The rear bumper of our indoor robot hangs on one horizontal member, which is yours. It joins two 12 mm square bars, 75 mm each side of the centre line and reaching out of the body below it, to an upright skirt that carries the touch pads. Along the skirt's lower edge, 25 mm below your part, runs a welded aluminium sole, 3 mm thick and 27 mm deep in the middle.

Take the body's flat rear wall on the centre line as the datum. The skirt's outer face runs 85 mm behind it out to 156 mm each side, then sweeps forward to 71 mm behind at 257 mm out. The wall is flat to 112 mm each side and then slants away. The tyres lie from 156 to 244 mm out and, at this height, reach 35 mm behind the datum; stay at least 15 mm clear. Driving into an obstacle puts 310 N on the outermost pad, 207 mm out and 15 mm lower. All joints are permanent. One per robot, fifty robots a year.

The push runs parallel to the part, which suits a flat plate; the push comes in lower, between plate and sole, and these two make a channel with the skirt, which resists twisting. Plate and skirt alone would be too weak for that. I cut it by laser from 2 mm 5052-H32, which welds well to bars and skirt; the coat follows the welding.

The outer edge follows the skirt's line. The middle runs forward to 0.5 mm from the wall, so the bars have a long seat. Beyond 138 mm from the centre the plate narrows, and its forward edge lies 56 mm behind the datum. That clears the tyres by 21 mm.

The narrow wing is the weak place. Where it starts it is 29 mm deep, and the push acts 69 mm further out: 310 x 69 = 21,400 N mm. On 2 x 29²/6 = 280 mm³ that makes 76 MPa, before the skirt helps. Even annealed by welding, the alloy yields near 90 MPa. The inner corners have 6 mm radii. A 12 mm hole lies on the centre line near the skirt.

The part in FreeCAD (millimetres):

```python
"""Rear carrier.

The origin is on the floor on the centre line, 16 mm behind the body's rear wall; -y points to the rear and z up.
"""

import math
import FreeCAD as App
import Part
from FreeCAD import Vector

SHEET, THICK_SHEET = 1.6, 2  # the body's sheet and this plate
BODY_X = 138
FLOOR_Z = 74
INSIDE_Z = FLOOR_Z + SHEET
NOSE_X = 106
NOSE_Y = 224
TAIL_Y = 208
ARM = 12
BUMPER_Z = INSIDE_Z + ARM + THICK_SHEET
BUMPER_REACH = 69
BUMPER_BACK = 40
BUMPER_SWEEP = 8
PAD_PITCH = 104
PAD_L = 100
Z = Vector(0, 0, 1)


def both_sides(half):
    return [*half, *[(-x, *rest) for x, *rest in half[::-1] if x]]


def outline(points, z):
    """A face within the corners (x, y) at height z; a third number rounds that corner."""
    path = []
    for before, corner, after in zip(points[-1:] + points[:-1], points, points[1:] + points[:1]):
        p = Vector(corner[0], corner[1], z)
        if len(corner) < 3:
            path.append([p])
            continue
        r = corner[2]
        a = (Vector(before[0], before[1], z) - p).normalize()
        b = (Vector(after[0], after[1], z) - p).normalize()
        half = a.getAngle(b) / 2
        middle = (a + b).normalize()
        path.append([p + a * (r / math.tan(half)), p + middle * (r / math.sin(half) - r), p + b * (r / math.tan(half))])
    edges = []
    for here, onward in zip(path, path[1:] + path[:1]):
        if len(here) > 1:
            edges.append(Part.Arc(*here).toShape())
        edges.append(Part.LineSegment(here[-1], onward[0]).toShape())
    return Part.Face(Part.Wire(edges))


def skirt_corners():
    """The knee and the tip of the skirt on the +x side."""
    knee = (1.5 * PAD_PITCH, -BUMPER_REACH)
    length = PAD_PITCH / 2 + PAD_L / 2
    sweep = math.radians(BUMPER_SWEEP)
    return [knee, (knee[0] + length * math.cos(sweep), knee[1] + length * math.sin(sweep))]


reach = TAIL_Y

knee, tip = skirt_corners()
half = [knee, tip, (tip[0] - 2, -BUMPER_BACK, 6), (BODY_X, -BUMPER_BACK, 6), (NOSE_X + 4, NOSE_Y - reach - 0.5, 6)]
plate = outline(both_sides(half), BUMPER_Z - THICK_SHEET).extrude(Z * THICK_SHEET)
hole = Part.makeCylinder(12 / 2, THICK_SHEET + 2, Vector(0, 16 - BUMPER_REACH, BUMPER_Z - THICK_SHEET - 1))
plate = plate.cut(hole)

result = plate
Part.show(result)
```
